When the hand lets go, this spring must swing one arm of a bait press 87° open and hold it on its stop against a weight moment of 4.7 N mm, yet resist closing with less than 1 N at 71 mm from the hinge. It sits round a 2 mm pin between cheeks 8.8 mm apart, with 8 mm of radius clear; from the pin axis, each arm's floor lies 10.7 mm away and closes in by 2.5° toward the head, a notch 2.4 mm wide in the arm's middle guides the leg at 14.5 mm, and a rib ends the free floor at 24.9 mm. We need 100,000 a year, good for 10,000 wet closings.

A torsion spring does this in one piece of wire: a coil round the pin and a 24 mm leg on each floor. The legs end about 23 mm out, and slide to about 24 mm on closing, short of the rib.

Stainless 301 wire of 0.7 mm, in 6.2 turns 7 mm across, gives about 0.28 N mm per degree. Wound 30° when open, it holds with 8 N mm. Shut, it is wound about 124°: 35 N mm, or 0.49 N at 71 mm.

The coil is far looser than the pin needs, because a longer wire is stressed less. Shut, it reaches 1.09 × 32 × 35 / (π × 0.7³) = 1130 MPa, 58 % of its strength; life is still to be tested.

The coil is 5.1 mm long, so its legs would leave it out of line. A joggle of 3.2 mm brings one back, and both run within 0.6 mm of the arms' middle. It is all formed on a wire former.

The model, in CadQuery:

```python
"""Spring, as it sits in the open press, already wound 30 degrees. Form it with its legs 30 degrees wider: 154 degrees apart, not the 124 drawn."""

from math import asin, atan2, cos, degrees, hypot, radians, sin
import cadquery as cq

CHEEK_R = 12.5
BACK_WALL = 1.8
BACK_SLOPE = 2.5
OPEN = 87
PIN_D = 2
WIRE_D, LEG_L, LEG_Y = 0.7, 24, 0.6
COIL_R = 3.15
COIL_TURNS = 6
COIL_PITCH = 0.72
JOGGLE_FROM, JOGGLE_TO, JOGGLE_R = 1.5, 7.5, 1.5  # brings the upper leg back to the middle of its arm
COIL_SHIFT = COIL_R - (WIRE_D + PIN_D) / 2
LEG_DROP = CHEEK_R - BACK_WALL - WIRE_D / 2 + COIL_SHIFT * sin(radians(OPEN / 2 - BACK_SLOPE))
LEG_SLOPE = degrees(asin(LEG_DROP / hypot(COIL_R, LEG_L)) - atan2(COIL_R, LEG_L)) - BACK_SLOPE
COIL_ANGLE = 360 * COIL_TURNS + 180 - OPEN - 2 * LEG_SLOPE
COIL_L = COIL_PITCH * COIL_ANGLE / 360
COIL_CENTRE = cq.Vector(COIL_SHIFT * cos(radians(OPEN / 2)), 0, COIL_SHIFT * sin(radians(OPEN / 2)))


def on_leg(angle, y, along):
    """A point of the leg that leaves the coil at this angle."""
    c, s = cos(radians(angle)), sin(radians(angle))
    return COIL_CENTRE + cq.Vector(COIL_R * c - along * s, y, COIL_R * s + along * c)


COIL_START = 270 - LEG_SLOPE
LOWER_LEG = [on_leg(COIL_START, LEG_Y, along) for along in (LEG_L, 0)]
UPPER_LEG = [on_leg(COIL_START - COIL_ANGLE, y, -along) for y, along in
             ((LEG_Y - COIL_L, 0), (LEG_Y - COIL_L, JOGGLE_FROM), (-LEG_Y, JOGGLE_TO), (-LEG_Y, LEG_L))]

lower = cq.Edge.makeLine(*LOWER_LEG)
coil = cq.Wire.makeHelix(COIL_PITCH, COIL_L, COIL_R, lefthand=True).moved(
    cq.Location(COIL_CENTRE + cq.Vector(0, LEG_Y, 0), cq.Vector(0, 1, 0), -COIL_START)
    * cq.Location(cq.Vector(0, 0, 0), cq.Vector(1, 0, 0), 90)
)
upper = cq.Wire.makePolygon(UPPER_LEG).fillet(JOGGLE_R)
path = cq.Wire.assembleEdges([lower, *coil.Edges(), *upper.Edges()])

result = (
    cq.Workplane(cq.Plane(origin=LOWER_LEG[0], normal=LOWER_LEG[1] - LOWER_LEG[0]))
    .circle(WIRE_D / 2)
    .sweep(cq.Workplane(obj=path), transition="transformed")
)
```
